This housing joins the last two axes of a robot arm, which cross at the datum: bend along y, flange along x. It swings in a fork whose prongs are 92 mm apart. At y = 29 it meets the bend reducer's output: a 20 mm spigot, eight M5 threads on a 30 mm circle and four 5 mm dowels on a 49 mm circle. The reducer's body, 70 mm across, surrounds this from y = 33 outward. The heads of the M5 screws bear on one steel washer ring, 39.5 mm across and 1.5 mm thick. At y = -44 a bearing pin enters with a 40 mm pilot and six M4 on a 49 mm circle. At x = 53 the flange reducer seats with a 40 mm nose, an 86 mm flange and eight M4 on a 78 mm circle. Mitre gears up to 33 mm across mesh at the datum in oil, which must be changeable. A zeroing gauge needs 4 mm pin holes at y = -34 and x = 45. The bend drive peaks at 107 N m; the flange carries 25 kg. Build 1,500 a year.

Three fits must meet at one point, on a part that all the arm's earlier joints have to carry. Aluminium A356, gravity die cast round a sand core and aged to T6, keeps it light. The fits are then bored from three sides.

The body is two crossed barrels: 90 mm across and 88 mm wide between the prongs, which leaves 2 mm at each side, and 86 mm toward the flange to match the reducer. Both 40 mm bores meet as the oil room for the gears.

A web 5.5 mm thick takes the bend reducer. Its M5 screws go in through the pin's bore. At 9 kN each and friction 0.15 they hold 8 × 9,000 × 0.15 × 0.015 = 162 N m, above the 107 N m peak. They need the washer ring for this: straight on the aluminium each head would press 9,000 N on 33 mm², or 273 MPa, and A356-T6 yields at about 200 MPa. The dowel holes are 5.1 mm: the spigot does the centring, so all four pins enter, and they bear only if the joint slips.

Threaded plug holes at top and bottom fill and drain the oil.

CAD program (build123d, mm):

```python
"""Wrist housing."""

import cmath
import math
from functools import cache
from typing import NamedTuple
from build123d import *

def ring(pcd, count, start=0, about=(0, 0)):
    """Places on a bolt circle: a number of them evenly spaced, or one at each of a list of angles."""
    angles = [k * 360 / count for k in range(count)] if isinstance(count, int) else count
    return [(about[0] + pcd / 2 * math.cos(math.radians(start + a)), about[1] + pcd / 2 * math.sin(math.radians(start + a))) for a in angles]


def oblong(u0, v0, u1, v1, r=0):
    return [(u0, v0, r), (u1, v0, r), (u1, v1, r), (u0, v1, r)]


def both(size, about=0):
    return about - size, about + size


STOCK = 3  # on the cast links, where they are machined
DRAFT = 1.5
PITCH = {3: 0.5, 4: 0.7, 5: 0.8, 6: 1, 8: 1.25, 10: 1.5, 12: 1.75}  # ISO metric coarse
CLEAR = {3: 3.4, 4: 4.5, 5: 5.5, 6: 6.6, 8: 9, 10: 11, 12: 13.5}  # ISO 273 medium
REAM_STOCK, REAM_OVER = 0.2, 0.8  # how much smaller and deeper a reamed hole is drilled
LARGEST_DRILL = 25  # the core of a larger thread is bored
PLUG_THREAD = (10, 1)
PLUG_SEAT = 16
GAUGE_D, GAUGE_DEEP = 4, 6  # at the zero of the bend and flange axes a gauge with two pins drops into a hole on each side of the joint
W_BODY_D = 70
W_OUTPUT_AT = 33
W_PILOT_D = 40
W_CASE_RING = ring(78, 8, 22.5)
B_OUTPUT_RING = ring(30, 8, 22.5)
B_SPIGOT = 20
B_DOWEL = (5, 16)
B_DOWELS = ring(49, 4, 45)
B_DOWEL_HOLE = 5.1  # in the wrist housing, which the spigot centres
FOREARM_SIDE = 62
HUB_R, HUB_HALF, BARREL_R, BARREL_END = 45, 44, 43, 53
WRIST_BORE, WRIST_WEB, WRIST_PLUG_SEAT = 40, 23.5, 41
TRUNNION_RING = ring(49, 6)
B_ZEROS = (-54, -34)
T_ZEROS = (45, 92)


def spot(way, level, u=0, v=0):
    """The point at a level along the axis of way ("+X", "-Y", "Z"); u and v are its other two coordinates, in the order x, y, z."""
    point = [u, v]
    point.insert("XYZ".index(way[-1]), level)
    return Vector(*point)


def sense(way):
    return -1 if way[0] == "-" else 1


def moved(places, by):
    return [(p[0] + by[0], p[1] + by[1], *p[2:]) for p in places]


def corners(outline, inset=0):
    """Start, end, centre and signed radius of each corner of an outline [(u, v, radius), ...], set in by inset."""
    points = [complex(*p[:2]) for p in outline]
    hand = math.copysign(1, sum((a.conjugate() * b).imag for a, b in zip(points, points[1:] + points[:1])))
    found = []
    for before, point, after, given in zip(points[-1:] + points, points, points[1:] + points[:1], outline):
        come, go = (point - before) / abs(point - before), (after - point) / abs(after - point)
        turn = cmath.phase(go / come)
        point += 1j * hand * (come + go) / abs(come + go) * inset / math.cos(turn / 2)
        radius = max(given[2] - inset * math.copysign(1, turn * hand), 0.5) if len(given) > 2 and given[2] else 0
        reach, radius = radius * math.tan(abs(turn) / 2), math.copysign(radius, turn)
        found.append((point - come * reach, point + go * reach, point - come * reach + 1j * come * radius, radius))
    return found


def contour(way, level, outline, inset=0):
    """The outline as a wire of lines and arcs, square to way."""
    edges, turns = [], corners(outline, inset)
    for (start, end, centre, radius), (following, *_) in zip(turns, turns[1:] + turns[:1]):
        if radius:
            middle = centre + abs(radius) * (start + end - 2 * centre) / abs(start + end - 2 * centre)
            edges.append(Edge.make_three_point_arc(*(spot(way, level, p.real, p.imag) for p in (start, middle, end))))
        if abs(following - end) > 1e-6:
            edges.append(Edge.make_line(*(spot(way, level, p.real, p.imag) for p in (end, following))))
    return Wire(edges)


def prism(way, outline, start, end, inset=0):
    return Solid.extrude(Face(contour(way, start, outline, inset)), spot(way, end - start))


def drafted(way, outline, parting, *ends, draft=DRAFT, inset=0):
    """A prism that narrows from the parting toward each end."""
    slope = math.tan(math.radians(draft))
    return Solid.make_loft([contour(way, level, outline, inset + abs(level - parting) * slope) for level in sorted((parting, *ends))], ruled=True)


def turned(way, profile, at=(0, 0)):
    """A profile [(radius, level, corner radius), ...] revolved about the axis of way through at."""
    plane = Plane(spot(way, 0, *at), x_dir=spot(way, 0, 1, 0), z_dir=spot(way, 0, 1, 0).cross(spot(way, 1)))
    return Solid.revolve(Face(plane * contour("Z", 0, profile)), 360, Axis(plane.origin, spot(way, 1)))


def rod(way, d, start, end, at=(0, 0)):
    return Solid.make_cylinder(d / 2, abs(end - start), Plane(spot(way, min(start, end), *at), x_dir=spot(way, 0, 1, 0), z_dir=spot(way, 1)))


class Cut(NamedTuple):
    """A machined feature. The tool comes from way, meets metal at top and ends at floor.
    kind: face, pocket, bore (a fit), spigot, back (the far side of a flange), sink (flat-bottomed), keyseat, slot (a fit across its width), drill, ream,
    pin (drilled and reamed to one depth, in a jig) or tap."""
    name: str
    kind: str
    way: str
    top: float
    floor: float
    size: object  # a diameter, an outline, or a thread's diameter and pitch
    at: list = [(0, 0)]
    other: float = 0  # the diameter that is open already; of a spigot or back face, that of its shoulder
    lead: float = 0  # lead-in chamfer

    @property
    def thread(self):
        return self.size if isinstance(self.size, tuple) else (self.size, PITCH[self.size])


HOLES = ("drill", "ream", "pin", "tap")


def removed(cut):
    """The solids that a feature takes away."""
    down, top = -sense(cut.way), cut.top + 0.5 * sense(cut.way) * (cut.kind in ("bore", "spigot", *HOLES))
    if isinstance(cut.size, list):
        return [prism(cut.way, moved(cut.size, at), top, cut.floor) for at in cut.at]
    point = math.tan(math.radians(20))
    if cut.kind in ("tap", "ream"):
        r, less, over = (cut.thread[0] / 2, cut.thread[1], 2 * cut.thread[1]) if cut.kind == "tap" else (cut.size / 2, REAM_STOCK, REAM_OVER)
        core, deep = r - less / 2, cut.floor + down * over
        profile = [(0, top), (r, top), (r, cut.floor), (core, cut.floor), (core, deep), (0, deep + down * core * point * (2 * core <= LARGEST_DRILL))]
    elif cut.kind in ("spigot", "back"):
        r = cut.size / 2
        mouth = [(r - cut.lead - 0.5, top), (r, cut.top + down * cut.lead)] if cut.lead else [(r, top)]
        profile = [*mouth, (r, cut.floor), (cut.other / 2, cut.floor), (cut.other / 2, top)]
    else:
        r = cut.size / 2
        mouth = [(r + cut.lead, top), (r + cut.lead, cut.top), (r, cut.top + down * cut.lead)] if cut.lead else [(r, top)]
        profile = [(0, top), *mouth, (r, cut.floor), (0, cut.floor + down * r * point * (cut.kind in HOLES))]
    return [turned(cut.way, profile, at) for at in cut.at]


def machine(cuts):
    """Takes the features off the part that is being built: faces and bores side by side, then the holes."""
    sides = {}
    for cut in sorted(cuts, key=lambda cut: cut.kind in HOLES):
        sides.setdefault(cut.kind in HOLES or cut.way, []).extend(removed(cut))
    for tools in sides.values():
        add(tools, mode=Mode.SUBTRACT, clean=False)


def plug_hole(way, top, face, floor, *places):
    """Seat and thread for a DIN 908 screw plug."""
    return [Cut("plug seat", "sink", way, top, face, PLUG_SEAT, list(places)), Cut("plug thread", "tap", way, face, floor, PLUG_THREAD, list(places))]


def gauge_hole(way, top, at):
    return Cut("zeroing hole", "pin", way, top, top - sense(way) * GAUGE_DEEP, GAUGE_D, [at])


B_FACE = FOREARM_SIDE - W_OUTPUT_AT  # where the output of the bend reducer meets the housing
HUB_FACE = oblong(-HUB_R - 2, -HUB_R - 2, HUB_R + 2, HUB_R + 2)
WRIST_CUTS = [
    Cut("trunnion face", "face", "-Y", -HUB_HALF - 5, -HUB_HALF, HUB_FACE),
    Cut("trunnion seat and gear room", "bore", "-Y", -HUB_HALF, WRIST_WEB, WRIST_BORE, other=33, lead=0.5),
    Cut("trunnion screws", "tap", "-Y", -HUB_HALF, 10 - HUB_HALF, 4, TRUNNION_RING),
    Cut("reducer side", "face", "+Y", HUB_HALF + 5, HUB_HALF, HUB_FACE),
    Cut("reducer recess", "pocket", "+Y", HUB_HALF, B_FACE, W_BODY_D + 3),
    Cut("reducer pilot", "bore", "+Y", B_FACE, WRIST_WEB - 1, B_SPIGOT, lead=0.3),
    Cut("output screws", "drill", "+Y", B_FACE, WRIST_WEB - 1, CLEAR[5], B_OUTPUT_RING),
    Cut("dowel holes", "ream", "+Y", B_FACE, B_FACE - B_DOWEL[1] / 2 - 1, B_DOWEL_HOLE, B_DOWELS),
    Cut("end face", "face", "+X", BARREL_END + 5, BARREL_END, HUB_FACE),
    Cut("reducer pilot", "bore", "+X", BARREL_END, 4, W_PILOT_D, other=33, lead=0.5),
    Cut("reducer screws", "tap", "+X", BARREL_END, BARREL_END - 10, 4, W_CASE_RING),
    *(cut for way, s in (("+Z", 1), ("-Z", -1))  # oil for the mitre gears goes in at the top and out at the bottom
      for cut in (*plug_hole(way, s * (HUB_R + 0.5), s * WRIST_PLUG_SEAT, s * (WRIST_PLUG_SEAT - 10), (0, 0)), Cut("oil way", "drill", way, s * (WRIST_PLUG_SEAT - 10), s * 16, 6))),
    gauge_hole("+Z", HUB_R, (0, B_ZEROS[1])),
    gauge_hole("+Z", BARREL_R, (T_ZEROS[0], 0)),
]


@cache
def wrist_outside():
    with BuildPart() as outside:
        add([rod("Y", 2 * HUB_R, *both(HUB_HALF + 5)), rod("X", 2 * BARREL_R, 0, BARREL_END + 5)])
        add(drafted("Z", oblong(-60, -HUB_HALF - STOCK - 0.5, BARREL_END + STOCK + 0.5, HUB_HALF + STOCK + 0.5), 0, -50, 50, draft=2), mode=Mode.INTERSECT)
    return outside.part


@cache
def wrist_room():
    with BuildPart() as room:
        add(turned("Y", [(0, -HUB_HALF - 28), (17.5, -HUB_HALF - 26), (17.5, WRIST_WEB - 2, 3), (0, WRIST_WEB - 2)]))
        add(turned("X", [(0, 0), (17, 0), (17, BARREL_END + 26), (0, BARREL_END + 28)]))
    return room.part


with BuildPart() as housing:
    add(wrist_outside())
    add(wrist_room(), mode=Mode.SUBTRACT)
    machine(WRIST_CUTS)

result = housing.part
```
